The visible roof of a robotic mower lies round its control console and over the body shell. The owner pulls it off by hand for cleaning. Datum: floor under the rear axle's middle, x forward, z up, mm.

- Shell: six rubber grommets, bore 8, in round cups of 19; cup floors at x −20, y ±172, z 272; x 200, y ±158, z 261; x 402, y ±92, z 219.
- The shell's deck follows the roofline about 5 below it. On the centreline the roofline falls from 298 at x −20 to 239 at x 402.
- Console rim: x −117 to 345, half width up to 147 at its top, and 0.6 more all round at the deck; stay clear of it.
- Side trim and nose meet the lower edge at z 281 behind, 264 at x 200, 222 at x 309, 131 at x 373, 177 at x 512.
- Sun, hail, parcel knocks.
- 15,000 a year.

A large, thin skin that gets knocked in transit should bend before it breaks, so I mould it in polypropylene, 3 mm thick. That leaves about 2 mm to the shell's deck, but only 0.5 just in front of the console, where the roof runs straight and lies about 1 mm under its formula. A skin this large can warp by more than that, so the first mouldings must be tried on the shell, to see that the deck doesn't lift them there. The grade is an impact copolymer with UV stabiliser, for plain polypropylene turns brittle near freezing and cracks after a season or two in the sun.

It is a ring round the console, with an opening cut outside the console's rim, by 0.8 mm behind and 1.5 in front. The rim widens toward the deck, so at the cover's underside the rear gap is only 0.4. The pegs centre the cover at about x 194, so shrinkage that strays by 0.2% moves the opening's rear end, 312 mm away, by 0.6, and the cover would rub there: the opening must grow by 0.5 all round before the mould is cut, which leaves 0.3. The lower edge follows the side trim down and rises again over the nose. The mould parts along this edge, so no parting line crosses the visible face, and the gate sits in the middle of the rear edge. From there the melt runs round both sides of the console and meets in front of it, so a weld line does cross the roof on the centreline, from the opening to the nose. A grained surface has to hide it, and as it is the skin's weakest place, the first mouldings should be knocked there, cold.

Six pegs hold it. Each is 8.4 in diameter for the 8 mm grommet, so the rubber grips it by friction and a hand can pull it free without tools. The tips are tapered to find their holes, and end 6 mm below the cup floors, past the rubber.

The pegs are hollow, to limit sink marks in the roof. Their walls are 1.8 at the rubber and, with draft, 2.1 at the root; that is 0.7 of the roof's thickness, a little over the usual 0.6, so faint marks may still show.

At the front pair the hollows end 5 mm under the roof's formula, 1.5 lower than at the others. The roof there slopes and lies about 1 mm lower than the formula, so hollows as deep as the others would leave only about 1.5 mm of skin over them; these leave about 3. Their ends are level, so on the uphill side the plastic is about 4.5 thick, and a sink mark is likeliest there. The model doesn't have the larger console opening yet.

CAD program (build123d, mm):

```python
"""Top cover."""

import math
from functools import cache
from build123d import *

COVER_WALL = 3
ROOF_TOP, ROOF_TOP_X, ROOF_BOW, ROOF_DROOP, ROOF_CROWN = 298, -20, 4400, 203, 3300
COVER_FOOT = [(-150, 0), (-148, 78), (-142, 145), (-125, 195), (-86, 213), (-20, 217), (66, 218), (152, 219), (234, 220), (305, 221), (368, 220),
              (420, 210), (462, 186), (492, 147), (510, 100), (518, 51), (520, 0)]
COVER_CHEEK = [(-141, 0, 264), (-139, 76, 264), (-133, 141, 264), (-118, 188, 262), (-83, 207, 261), (-20, 211, 261), (66, 211, 260), (152, 211, 250), (234, 212, 226),
               (305, 212, 200), (366, 210, 178), (416, 200, 168), (457, 177, 164), (488, 141, 164), (507, 97, 164), (515, 50, 164), (517, 0, 164)]
COVER_SHOULDER = [(-137, 0), (-135, 74), (-129, 136), (-113, 180), (-80, 198), (-20, 202), (66, 201), (151, 196), (231, 189), (298, 180), (356, 168),
                  (405, 154), (446, 136), (478, 113), (501, 83), (512, 45), (515, 0)]
COVER_CROWN = [(-127, 0), (-126, 64), (-121, 120), (-107, 155), (-77, 170), (-17, 174), (63, 174), (144, 170), (217, 163), (276, 152), (323, 138),
               (360, 121), (388, 102), (409, 81), (423, 57), (429, 30), (431, 0)]
COVER_SEAM = [(-117, 0), (-116, 54), (-112, 101), (-101, 130), (-74, 142), (-15, 146), (61, 147), (137, 145), (204, 138), (256, 126), (292, 110),
              (316, 91), (330, 71), (338, 52), (342, 34), (344, 17), (345, 0)]
CONSOLE_OPENING = [(-91, 0), (-91, 35), (-88, 63), (-80, 81), (-59, 88), (-10, 90), (56, 92), (127, 93), (189, 91), (233, 83), (264, 71),
                   (285, 57), (298, 43), (305, 30), (309, 19), (311, 9), (312, 0)]
SHOULDER_ROUND = [4, 4, 5, 7, 8, 9, 11, 16, 22, 27, 29, 27, 21, 14, 9, 6, 6]
WELL_Z, WELL_SLOPE = 264, 0.085  # the lower edge of the console opening at x = 0, and its fall to the front
SCOOP_CREASE = [(53, 207, 280), (99, 205, 277), (152, 203, 272), (200, 203, 264), (254, 203, 250), (309, 205, 222), (344, 209, 185), (364, 213, 151), (375, 216, 124)]
COVER_EDGE = [(305, 128), (373, 131), (413, 138), (453, 151), (485, 164), (512, 177), (548, 191)]  # x, z
COVER_TAIL_Z = 281
COVER_PEGS = [(-20, 172), (200, 158), (402, 92)]
PEG_D = 8.4
PEG_CUP_DEPTH = 17


def roof(x, y):
    """The height of the cover's roof."""
    run = x - ROOF_TOP_X
    return ROOF_TOP - run ** 2 / ROOF_BOW - (run / ROOF_DROOP) ** 4 - y ** 2 / ROOF_CROWN


def on_roof(half, drop=0):
    return [(x, y, roof(x, y) - drop) for x, y in half]


def whole(half):
    """A closed ring from its left half."""
    points = [Vector(*p) for p in half]
    return points + [Vector(p.X, -p.Y, p.Z) for p in points[-2:0:-1]]


def grown(half, by):
    """A left half in plan, moved outward."""
    ring = whole([p[:2] for p in half])
    out = [p + (ring[i + 1] - ring[i - 1]).normalized().cross(Vector(0, 0, -by)) for i, p in enumerate(ring[:len(half)])]
    return [(p.X, p.Y) for p in out]


def level(half, z):
    return [(p[0], p[1], z) for p in half]


def hoop(points):
    """A smooth ring through points, as a left and a right curve."""
    half = len(points) // 2
    sides = (points[:half + 1], 1), (points[half:] + points[:1], -1)
    return Wire([Edge.make_spline(p, [(0, way * (p[1] - p[0]).length, 0), (0, -way * (p[-1] - p[-2]).length, 0)], parameters=list(range(half + 1)), scale=False) for p, way in sides])


def blend(a, corner, b, t):
    return a * (1 - t) ** 2 + corner * (2 * t * (1 - t)) + b * t ** 2


def mitre(before, after, along, wall):
    """How far a corner moves when the faces before and after it move inward by wall."""
    m, n = (along.cross(way).normalized() for way in (before, after))
    return (m + n) * (wall / (1 + m.dot(n)))


def ring_body(halves, rounds, wall=0.0, slope=WELL_SLOPE):
    """A solid through rings, from the flat lowest to a flat last one that falls by slope. rounds: how far each corner between is rounded, or a list along the ring."""
    rings = [whole(h) for h in halves]
    count, last = len(rings[0]), len(rings) - 1
    moved = []
    for k, ring in enumerate(rings):
        moved.append([])
        for i, p in enumerate(ring):
            before = p - rings[k - 1][i] if k else rings[1][i] - p
            after = rings[k + 1][i] - p if k < last else before
            shift = mitre(before, after, ring[(i + 1) % count] - ring[i - 1], wall)
            moved[k].append(p + (shift if 0 < k < last else Vector(shift.X, shift.Y, -wall - (k == last) * slope * shift.X)))
    rails, faces = [hoop(moved[0])], []
    for k, size in enumerate(rounds, 1):
        size = size + size[-2:0:-1] if isinstance(size, list) else [size] * count
        ends = [[p + (q - p) * min(s / (q - p).length, 0.46) for p, q, s in zip(moved[k], moved[k + side], size)] for side in (-1, 1)]
        arc = [hoop([blend(a, p, b, t) for a, p, b in zip(ends[0], moved[k], ends[1])]) for t in ((0, 0.25, 0.5, 0.75, 1) if size[0] else (0,))]
        faces += Shell.make_loft([rails[-1], arc[0]], ruled=True).faces() + (Shell.make_loft(arc).faces() if size[0] else [])
        rails.append(arc[-1])
    end = hoop(moved[last])
    faces += Shell.make_loft([rails[-1], end], ruled=True).faces() + [Face(rails[0]), Face(end)]
    return Solid(Shell(faces))


def across(pieces, reach=400):
    """A side outline carried right across the mower. Each piece is a point x, z, or a list of points on a curve."""
    edges, runs = [], [[Vector(x, -reach, z) for x, z in (p if isinstance(p, list) else [p])] for p in pieces]
    for run, then in zip(runs, runs[1:] + runs[:1]):
        edges += [Edge.make_spline(run)] if len(run) > 1 else []
        edges += [Edge.make_line(run[-1], then[0])] if (run[-1] - then[0]).length > 0.01 else []
    return Solid.extrude(Face(Wire(edges)), (0, 2 * reach, 0))


def post(x, y, z0, z1, d, draft=1.0):
    """A round boss or hole of diameter d at z0 that narrows by draft toward z1."""
    at, high = Plane((x, y, z0), x_dir=(1, 0, 0), z_dir=(0, 0, math.copysign(1, z1 - z0))), abs(z1 - z0)
    return Solid.make_cone(d / 2, d / 2 - high * math.tan(math.radians(draft)), high, at) if draft else Solid.make_cylinder(d / 2, high, at)


def mirrored(points):
    return [(p[0], side * p[1], *p[2:]) for p in points for side in ((1, -1) if p[1] else (1,))]


def well_floor(half):
    return [(x, y, WELL_Z - WELL_SLOPE * x) for x, y in half]


@cache
def hood(wall=0.0):
    """The whole body of top cover and side inserts."""
    inner = grown(COVER_SEAM, -12)
    rings = [level(COVER_FOOT, 100), COVER_CHEEK, on_roof(COVER_SHOULDER), on_roof(COVER_CROWN), on_roof(inner), well_floor(grown(CONSOLE_OPENING, 6))]
    return ring_body(rings, [50, SHOULDER_ROUND, 50, 0], wall)


def crease_line(rise):
    return [(p[0] + rise, p[-1] + rise) for p in (*SCOOP_CREASE[:-1], COVER_EDGE[1])]


def under_cover(rise=0.0):
    """All that lies below the cover's lower edge."""
    return across([(-260, 0), (-260, COVER_TAIL_Z + rise), (0, COVER_TAIL_Z + rise), crease_line(rise), [(x + rise, z + rise) for x, z in COVER_EDGE[1:]],
                   (640, COVER_EDGE[-1][1] + rise), (640, 0)])


def seam_prism(grow):
    return Solid.make_loft([hoop(whole(level(grown(COVER_SEAM, grow + lean), z))) for z, lean in ((200, 1), (310, -1))], ruled=True)


def cup_floor(x, y):
    return round(roof(x, y)) - PEG_CUP_DEPTH


@cache
def make_top_cover():
    pegs = mirrored(COVER_PEGS)
    with BuildPart() as cover:
        add(hood())
        add([under_cover(), seam_prism(1.5)], mode=Mode.SUBTRACT)
        add(hood(COVER_WALL), mode=Mode.SUBTRACT)
        add([post(x, y, cup_floor(x, y) - 4.5, 310, PEG_D, -0.6) & hood(COVER_WALL / 2) for x, y in pegs])
        add([post(x, y, cup_floor(x, y) - 4.5, cup_floor(x, y) - 6, PEG_D, 25) for x, y in pegs])
        # in front of the console the roof lies about 1 under its formula, so the hollows there end lower
        add([post(x, y, cup_floor(x, y) - 7, roof(x, y) - (5 if x > COVER_SEAM[-1][0] else 3.5), PEG_D - 3.4, 0.6) for x, y in pegs], mode=Mode.SUBTRACT)
    return cover.part


result = make_top_cover()
```
